Gear housing for a steering servo, 3,000 a year. Millimetres, from the middle of the servo's underside; shafts at y 0.

Outline 41 × 20, cover below z 5.5, top case above 23.8, its gear room 17.6 wide with round ends about x ±10. M2 screws: four through at (±18, ±7.5), two from above at (3.1, ±8.4).

Motor: 17.4 diameter, x −10, face at z 21.2, 5×1.2 boss, two M1.6 at y ±5, 3.8 pinion to 25.1, 1.9 W heat. Gear pins: 2.5 at x −1, under 530 N; 2 at x −10. Gear 1, 15.4 across, on the first from z 23.9 to 25.1. Gear 2, hollow 7.6 below its rest at 28.0, on the second. Output bearing: bore 6, x 10, z 25.4 to 27.9. Sensor: x 10, under z 21.2, 4 bush, M2 at x 17.3. Lead: 6×3 at z 5.5, +x end.

Two pins, a bearing and a motor must keep their centres under 530 N, so this is one piece of 6061-T6, milled from solid. Pin seats and bearing boss are cut in one set-up.

The second pin stands right over the motor's pinion. A 7 mm tower carries it, 0.3 mm clear inside gear 2. A window 1.5 mm high lets gear 1 through the tower to the motor, and a channel 15.7 mm wide across the deck lets it slide in from the side before its pin is pressed.

The output bearing sits on a hollow boss, whose 4 mm hole takes the sensor's bush. The motor's bore is 17.5 mm, which leaves 0.05 mm a side for heat paste, and a reamed seat centres its boss. Beside the motor the case is hollowed for the sensor, down to a 1.2 mm wall outside and a 0.85 mm web round the motor's bore. A 0.6 mm high spigot, 0.04 mm clear a side, centres the top case roughly; the long pin and the output bearing do the rest. Hollow dowels round two of the long screws centre the cover.

CAD program (FreeCAD, mm):

```python
"""Middle case."""

import math

import FreeCAD as App
import Part
from FreeCAD import Vector

LENGTH, WIDTH, CORNER_R, WALL = 41.0, 20.0, 1.5, 1.2
COVER_Z = 5.5
SEAM_Z = 23.8
OUTPUT_X = 10.0
CENTRE_X = OUTPUT_X - 11.0  # long pin, under gears 1 and 3
MOTOR_X = CENTRE_X - 9.0  # motor, and the short pin above it
LEAD_IN, FINE_LEAD_IN = 0.3, 0.15  # chamfer of seats and spigots, and of the shallow seats of pins
EDGE_BREAK = 0.2
SCREW_D = 2.0
SCREW_PITCH = 0.4
CASE_HOLE_D = 2.2
TOP_SCREWS = [(3.1, side * 8.4) for side in (-1, 1)]
CASE_SCREWS = [(end * 18.0, side * 7.5) for end in (-1, 1) for side in (-1, 1)]
TOP_THREAD_DEPTH = 5.1
DRILL_PAST = 0.8

WHEEL_1_TIP_R = 0.3 * (50 / 2 + 1 - 0.35)  # module 0.3, 50 teeth, shift -0.35
GEAR_GAP = 0.15  # room round the teeth
PRESS = 0.01  # interference of pins and outer rings

# Hardened gear pins, pressed into the middle case: x, diameter, length
LONG_PIN, SHORT_PIN = (CENTRE_X, 2.5, 14), (MOTOR_X, 2.0, 9.8)
PIN_TOP_Z = 35.7
PINION_1_Z = 23.9
PINION_2_Z = 28.0
OUTPUT_Z = 25.4
BEARING_D = 6.0
BEARING_T = 2.5
RING_SHOULDER_D = 7.0
JOURNAL_PLAY = 0.005
CAVITY_W = 17.6
DECK_Z, SPIGOT_H, SPIGOT_CHAMFER, THRUST_D = 21.2, 0.6, 0.2, 4.0
SPIGOT_PLAY = 0.04  # a side, so that the top case settles on the bearing and the long pin before it is screwed down
CHANNEL = WHEEL_1_TIP_R + GEAR_GAP  # half width of the way that gear 1 slides in by
TOWER_D, WINDOW_H, PINION_POCKET_D = 7.0, 1.5, 4.3
PILOT_DEPTH, PILOT_DRILL_D, PILOT_DRILL_DEPTH, PILOT_PLAY = 1.3, 4.8, 1.8, 0.01  # the reamed seat of the motor's boss
SENSOR_HOLE_D, SENSOR_SCREW_X = 4.0, 17.3
MOTOR_BORE_D, MOTOR_WEB, BAY_R, CORNER_POST_R, SIDE_POST_R = 17.5, 0.9, 2.05, 2.0, 1.7
DOWELS, DOWEL_D, DOWEL_H = CASE_SCREWS[2:], 3.3, 0.8  # hollow spigots round two case screws
STUDS, STUD_D = [(-3.4, side * 8.0) for side in (-1, 1)], 1.8  # centre the cover beside the motor, and hold its long walls apart
WELLS = [(x, side * y) for x, y in ((MOTOR_X - 5.0, 3.0), (OUTPUT_X + 3.6, 5.2)) for side in (-1, 1)]
WELL_D, WELL_Z = 3.4, 22.2
MOTOR_D = 17.4
MOTOR_BOSS_D = 5.0
MOTOR_TAPS = [(0, side * 5.0) for side in (-1, 1)]
MOTOR_SCREWS = [(MOTOR_X + x, y) for x, y in MOTOR_TAPS]
MOTOR_SCREW_CLEAR_D = 1.8
MOTOR_SCREW_ROOM_D = 2.8
NECK = (6.0, 3.0)
NOTCH_R = 1.0


def post(d, z0, z1, at):
    """Upright cylinders from z0 to z1."""
    return [Part.makeCylinder(d / 2, z1 - z0, Vector(x, y, z0)) for x, y in at]


def lead_in(d, z, inward, at, size=LEAD_IN):
    """Cones that chamfer the mouth, at height z, of holes that run up (inward = 1) or down (-1) from it."""
    return [Part.makeCone(d / 2 + size * (inward > 0), d / 2 + size * (inward < 0), size,
                          Vector(x, y, z if inward > 0 else z - size)) for x, y in at]


def chamfered(shape, size, *heights):
    """The shape with its level edges at these heights chamfered."""
    edges = [e for e in shape.Edges if any(abs(e.CenterOfMass.z - z) < 0.001 for z in heights)]
    return shape.makeChamfer(size, edges)


def prism(face, z0, z1):
    return face.translated(Vector(0, 0, z0)).extrude(Vector(0, 0, z1 - z0))


def arc(centre, start, end):
    """The shorter arc round the centre from start to end."""
    r = (start - centre).Length
    middle = centre + ((start - centre) + (end - centre)).normalize() * r
    return Part.Arc(start, middle, end).toShape()


def spigot_face():
    """The spigot that centres the top case; the channel for gear 1 parts it in two."""
    r = CAVITY_W / 2 - SPIGOT_PLAY
    a, b = Vector(MOTOR_X, -r, 0), Vector(OUTPUT_X, -r, 0)
    c, d = Vector(OUTPUT_X, r, 0), Vector(MOTOR_X, r, 0)
    return Part.Face(Part.Wire([
        Part.makeLine(a, b),
        Part.Arc(b, Vector(OUTPUT_X + r, 0, 0), c).toShape(),
        Part.makeLine(c, d),
        Part.Arc(d, Vector(MOTOR_X - r, 0, 0), a).toShape(),
    ]))


def channel_face():
    """The way that gear 1 slides in by from the front; its rounded corner stops the wheel over the pin's seat."""
    left, right = CENTRE_X - CHANNEL, CENTRE_X + CHANNEL
    points = [
        Vector(left, 0, 0),
        Vector(left, -WIDTH / 2, 0),
        Vector(right, -WIDTH / 2, 0),
        Vector(right, WIDTH / 2, 0),
        Vector(CENTRE_X, WIDTH / 2, 0),
        Vector(CENTRE_X, CHANNEL, 0),
    ]
    corner = arc(Vector(CENTRE_X, 0, 0), points[-1], points[0])
    return Part.Face(Part.Wire(Part.makePolygon(points).Edges + [corner]))


def bay_face():
    """The room for the sensor and the board's tall parts."""
    x, y = LENGTH / 2 - WALL, WIDTH / 2 - WALL
    motor_post = Vector(MOTOR_X, 0, 0)
    side_post = Vector(*TOP_SCREWS[1], 0)
    corner_post = Vector(*CASE_SCREWS[3], 0)

    def beside(centre, r, side):
        """Centre of the fillet between a post and the long wall."""
        dx = math.sqrt((r + BAY_R) ** 2 - (centre.y - y + BAY_R) ** 2)
        return Vector(centre.x + side * dx, y - BAY_R, 0)

    def touch(fillet, centre):
        """Where a fillet meets its post."""
        return fillet + (centre - fillet).normalize() * BAY_R

    dy = math.sqrt((CORNER_POST_R + BAY_R) ** 2 - (corner_post.x - x + BAY_R) ** 2)
    f1 = Vector(x - BAY_R, corner_post.y - dy, 0)
    f2 = beside(corner_post, CORNER_POST_R, -1)
    f3 = beside(side_post, SIDE_POST_R, 1)
    f4 = beside(side_post, SIDE_POST_R, -1)
    f5 = beside(motor_post, MOTOR_D / 2 + MOTOR_WEB, 1)
    up = Vector(0, BAY_R, 0)
    start, end = f1 + Vector(BAY_R, 0, 0), touch(f5, motor_post)
    half = [
        arc(f1, start, touch(f1, corner_post)),
        arc(corner_post, touch(f1, corner_post), touch(f2, corner_post)),
        arc(f2, touch(f2, corner_post), f2 + up),
        Part.makeLine(f2 + up, f3 + up),
        arc(f3, f3 + up, touch(f3, side_post)),
        arc(side_post, touch(f3, side_post), touch(f4, side_post)),
        arc(f4, touch(f4, side_post), f4 + up),
        Part.makeLine(f4 + up, f5 + up),
        arc(f5, f5 + up, end),
    ]
    other_half = [e.mirror(Vector(0, 0, 0), Vector(0, 1, 0)) for e in reversed(half)]
    end_wall = Part.makeLine(Vector(start.x, -start.y, 0), start)
    motor_wall = arc(motor_post, end, Vector(end.x, -end.y, 0))
    return Part.Face(Part.Wire(half + [motor_wall] + other_half + [end_wall]))


output, centre, motor = [(OUTPUT_X, 0)], [(CENTRE_X, 0)], [(MOTOR_X, 0)]

case = Part.makeBox(LENGTH, WIDTH, SEAM_Z - COVER_Z, Vector(-LENGTH / 2, -WIDTH / 2, COVER_Z))
case = case.makeFillet(CORNER_R, [e for e in case.Edges if e.BoundBox.ZLength > 1])
case = chamfered(case, EDGE_BREAK, COVER_Z, SEAM_Z)
pegs = post(DOWEL_D, COVER_Z - DOWEL_H, COVER_Z, DOWELS) + post(STUD_D, COVER_Z - DOWEL_H, COVER_Z, STUDS)
pegs = [chamfered(peg, LEAD_IN, COVER_Z - DOWEL_H) for peg in pegs]

# Deck: spigots, the tower for gear 2, the boss for the lower bearing
spigot = chamfered(prism(spigot_face(), SEAM_Z, SEAM_Z + SPIGOT_H), SPIGOT_CHAMFER, SEAM_Z + SPIGOT_H)
spigot = spigot.cut(prism(channel_face(), SEAM_Z, SEAM_Z + SPIGOT_H))
journal = post(BEARING_D - JOURNAL_PLAY, OUTPUT_Z, OUTPUT_Z + BEARING_T, output)[0]
deck = [
    spigot,
    *post(THRUST_D, SEAM_Z, PINION_1_Z, centre),
    *post(TOWER_D, SEAM_Z, PINION_2_Z, motor),
    *post(RING_SHOULDER_D, SEAM_Z, OUTPUT_Z, output),
    chamfered(journal, LEAD_IN, OUTPUT_Z + BEARING_T),
]
for part in pegs + deck:
    case = case.fuse(part)
case = case.removeSplitter()
cuts = post(WELL_D, WELL_Z, SEAM_Z + SPIGOT_H, WELLS)

# Gear 1 reaches the motor pinion through a window in the tower, and passes a flat on the boss
cuts.append(prism(channel_face(), PINION_1_Z, PINION_1_Z + WINDOW_H))
cuts.append(Part.makeBox(WALL, WIDTH, OUTPUT_Z - SEAM_Z, Vector(CENTRE_X + CHANNEL - WALL, -WIDTH / 2, SEAM_Z)))
for (x, d, length), top in ((LONG_PIN, PINION_1_Z), (SHORT_PIN, PINION_2_Z)):
    cuts += post(d - PRESS, PIN_TOP_Z - length, top, [(x, 0)])
    cuts += lead_in(d - PRESS, top, -1, [(x, 0)], FINE_LEAD_IN)

# Motor bore, the seat of the motor's boss, and the sensor bay
cuts += post(MOTOR_BORE_D, COVER_Z, DECK_Z, motor)
cuts += post(MOTOR_BOSS_D + PILOT_PLAY, DECK_Z, DECK_Z + PILOT_DEPTH, motor)
cuts += post(PILOT_DRILL_D, DECK_Z, DECK_Z + PILOT_DRILL_DEPTH, motor)
cuts += post(PINION_POCKET_D, DECK_Z, PINION_1_Z + WINDOW_H, motor)
cuts.append(prism(bay_face(), COVER_Z, DECK_Z))
cuts += post(SENSOR_HOLE_D, DECK_Z, OUTPUT_Z + BEARING_T, output)
cuts += lead_in(MOTOR_BORE_D, COVER_Z, 1, motor)
cuts += lead_in(MOTOR_BOSS_D + PILOT_PLAY, DECK_Z, 1, motor)
cuts += lead_in(SENSOR_HOLE_D, DECK_Z, 1, output)

# The notch in the end wall that the lead passes
notch = Part.makeBox(WALL, NECK[0], NECK[1], Vector(LENGTH / 2 - WALL, -NECK[0] / 2, COVER_Z - NECK[1] / 2))
notch = notch.makeFillet(NOTCH_R, [e for e in notch.Edges if e.BoundBox.XLength > WALL / 2])
cuts.append(notch)

# Screws
cuts += post(CASE_HOLE_D, COVER_Z - DOWEL_H, SEAM_Z, CASE_SCREWS)
cuts += post(SCREW_D, SEAM_Z - TOP_THREAD_DEPTH, SEAM_Z, TOP_SCREWS)
cuts += post(SCREW_D - SCREW_PITCH, SEAM_Z - TOP_THREAD_DEPTH - DRILL_PAST, SEAM_Z, TOP_SCREWS)
cuts += post(SCREW_D, DECK_Z, SEAM_Z + SPIGOT_H, [(SENSOR_SCREW_X, 0)])
cuts += post(MOTOR_SCREW_ROOM_D, WELL_Z, SEAM_Z + SPIGOT_H, MOTOR_SCREWS)
cuts += post(MOTOR_SCREW_CLEAR_D, DECK_Z, WELL_Z, MOTOR_SCREWS)
for tool in cuts:
    case = case.cut(tool)

result = case.removeSplitter()
Part.show(result)
```
